Two small servos in the robot's outer arm each drive a belt, and each needs a mount that lets the fitter set the belt's tension. One design should serve both places.

Datum is the motor's axis, on the mount's seat. The seat is a pair of rails 66 to 68 mm apart, with M4 threads 16 mm fore and aft of the axis and 40 mm to either side. The motor has to move 2.5 mm fore and aft from there.

The motor stands on top, shaft down. It has a 40 mm square flange, a 30 mm pilot 2.5 mm high, and two M4 screws on one diagonal of a 46 mm circle. In one place it is turned by a quarter turn against the other, so that its plugs can be reached. The pulley's hub runs 1 mm below the seat, and the belt pulls with up to 100 N, 16 mm below it. 1,200 a year.

A flat plate is enough, since all the faces it joins are parallel. It is laser-cut from 4.76 mm S235, 52 x 95 mm, and spans the two rails. Nothing hangs below the seat, where the pulley's hub has only 1 mm.

Four slots, 4.8 mm wide with 5 mm of travel, let the whole plate slide fore and aft with its motor. Under each screw's head a 9 mm washer bridges the slot's width; it doesn't cover the whole 9.8 mm of its length.

The motor's position decides how the belt runs, so the 30 mm pilot hole is bored after cutting. Four M4 threads lie on the 46 mm circle, although the motor has only two screws: each diagonal serves one of the two motor positions, so one plate fits both. The thickness gives nearly seven turns of thread, which saves nuts in a place where no spanner reaches.

Two 14 mm windows lie between the pilot and the slots. The plate is zinc plated.

CAD program (CadQuery, mm):

```python
"""Motor plate."""

import cadquery as cq

LEAD_IN = 0.5

# the motor that stands on this plate
SERVO_PILOT_D = 30
SERVO_BOLT_CIRCLE = 46

MOTOR_PLATE_BOLTS = [(16, 40), (-16, 40), (-16, -40), (16, -40)]
MOTOR_PLATE, BELT_TAKE_UP = 4.76, 2.5
MOTOR_PLATE_TAP = 4

windows = (
    cq.Workplane("XY")
    .pushPoints([(0, -30), (0, 30)])
    .rect(14, 14)
    .extrude(MOTOR_PLATE)
    .edges("|Z")
    .fillet(4)
)

plate = (
    cq.Workplane("XY")
    .box(52, 95, MOTOR_PLATE, centered=(True, True, False))
    .edges("|Z")
    .fillet(5)
    # A bore with a lead-in.
    .faces(">Z")
    .workplane(origin=(0, 0, 0))
    .hole(SERVO_PILOT_D)
    .faces(">Z")
    .edges(cq.selectors.RadiusNthSelector(-1))
    .chamfer(LEAD_IN)
    .faces(">Z")
    .workplane(origin=(0, 0, 0))
    .pushPoints(MOTOR_PLATE_BOLTS)
    .slot2D(2 * BELT_TAKE_UP + 4.8, 4.8)
    .cutThruAll()
    .faces(">Z")
    .workplane(origin=(0, 0, 0))
    .polarArray(SERVO_BOLT_CIRCLE / 2, 45, 360, 4)
    .hole(MOTOR_PLATE_TAP)
    .cut(windows)
)

result = plate
```
